Design the surround that holds a fixed camera in the nose of a toy quadcopter. The datum is the lens axis, with z = 0 at the front of the camera's housing and z pointing forward; sizes in mm.

- Camera: a 5.2 square housing behind z 0; a lens barrel 3.4 across up to z 3.2; a lens nose 2 across up to z 5.35. It is glued in from behind.
- Nose of the shell: an opening 8.2 wide with a round bottom about the axis, open at the top. Its outer face is near z 3.7. Behind it, a groove on each side, about 1.4 wide and centred on z 0.6, takes whatever holds the surround.
- The frame above closes the opening 2.9 over the axis.
- Fingers and walls must not touch the lens, and the view must stay clear.

It drops in from above with no fasteners. The craft is used dry and indoors; 100,000 a year.

Black ABS, injection moulded, gives the small steps of the bore in one piece with the ears.

The plate is 8 wide, round below and square above, up to z 3.7. A rim 7.8 across, round but for a flat top, brings its front to z 4.2, slightly proud of the nose. Two ears, 1.2 thick, stand out 1.1 on each side and slide down the grooves. The frame then closes over the flat top and traps the piece.

A barrel, 5.4 across at its root, runs forward to z 6.6. The lens ends at z 5.35, so a flat wall meets the barrel 1.25 before it meets the lens. The last 1.5 of the bore flares to 4.3 to keep the edge out of the view.

Fingers set the barrel's length. A fingertip of 8 radius dips 2.15² / (2 × 8) = 0.29 into the 4.3 mouth, and soft flesh goes deeper. A barrel that ended at z 5.6 would set the lens back only 0.25, which is 0.04 too little even for a hard fingertip. With the lens 1.25 back, 0.96 is left for the flesh to bulge, and the view from the middle of the lens's front is still open to 60° on each side of the axis.

Behind that, the bore is 2.2 for the lens nose and 3.6 for the lens barrel, which leaves 0.1 all round. A lead-in at the back guides the camera in for gluing.

The part in OpenSCAD (millimetres):

```openscad
// Camera bezel.
// Its z points out of the nose, from the back of the ears.

$fn = 96;

RIB = 1.2;  // free-standing ribs and ears
DRAFT = 1;
PLAY = 0.1;
LEAD_IN = 0.3;
SEAM_Z = 17;
LENS_Z = 14.1;
BEZEL_D = 8;
BEZEL_PLATE = 3;
BEZEL_RIM = 0.5;
BEZEL_EAR = 1.1;
BARREL_D = 5.4;
BARREL_LENGTH = 2.4;  // long enough to keep a fingertip off the lens
HOOD_D = 4.3;
HOOD_DEPTH = 1.5;
LENS_D = 2;
CAMERA_SIDE = 5.2;
CAMERA_BARREL_D = 3.4;
CAMERA_BARREL = 3.4;

eps = 0.01;
top = SEAM_Z - LENS_Z;
front = RIB + BEZEL_PLATE;
tip = front + BARREL_LENGTH;

// Keeps what lies below y.
module trim_top(y) {
    intersection() {
        children();
        translate([-BEZEL_D / 2, y - BEZEL_D]) square(BEZEL_D);
    }
}

module outline() {
    trim_top(top) {
        union() {
            circle(d = BEZEL_D);
            translate([-BEZEL_D / 2, 0]) square([BEZEL_D, top]);
        }
    }
}

module ears() {
    width = BEZEL_D + 2 * BEZEL_EAR;
    translate([-width / 2, -CAMERA_SIDE / 2, 0])
        cube([width, top + CAMERA_SIDE / 2, RIB]);
}

module plate() {
    height = front - BEZEL_RIM;
    hull() {
        linear_extrude(eps) outline();
        translate([0, 0, height - eps])
            linear_extrude(eps)
                offset(delta = -height * tan(DRAFT * 0.6)) outline();
    }
}

module rim() {
    linear_extrude(front)
        trim_top(top - PLAY) circle(r = BEZEL_D / 2 - PLAY);
}

module barrel() {
    translate([0, 0, front])
        cylinder(h = BARREL_LENGTH, r1 = BARREL_D / 2,
                 r2 = BARREL_D / 2 - BARREL_LENGTH * tan(3));
}

// Camera seat, lens opening and hood.
module bore() {
    seat_r = CAMERA_BARREL_D / 2 + PLAY;
    lens_r = LENS_D / 2 + PLAY;
    rotate_extrude()
        polygon([
            [0, -eps],
            [seat_r + LEAD_IN, -eps],
            [seat_r + LEAD_IN, 0],
            [seat_r + 0.04, 0.3],
            [seat_r, CAMERA_BARREL],
            [lens_r, CAMERA_BARREL],
            [lens_r, tip - HOOD_DEPTH],
            [HOOD_D / 2, tip],
            [HOOD_D / 2, tip + eps],
            [0, tip + eps]
        ]);
}

difference() {
    union() {
        ears();
        plate();
        rim();
        barrel();
    }
    bore();
}
```
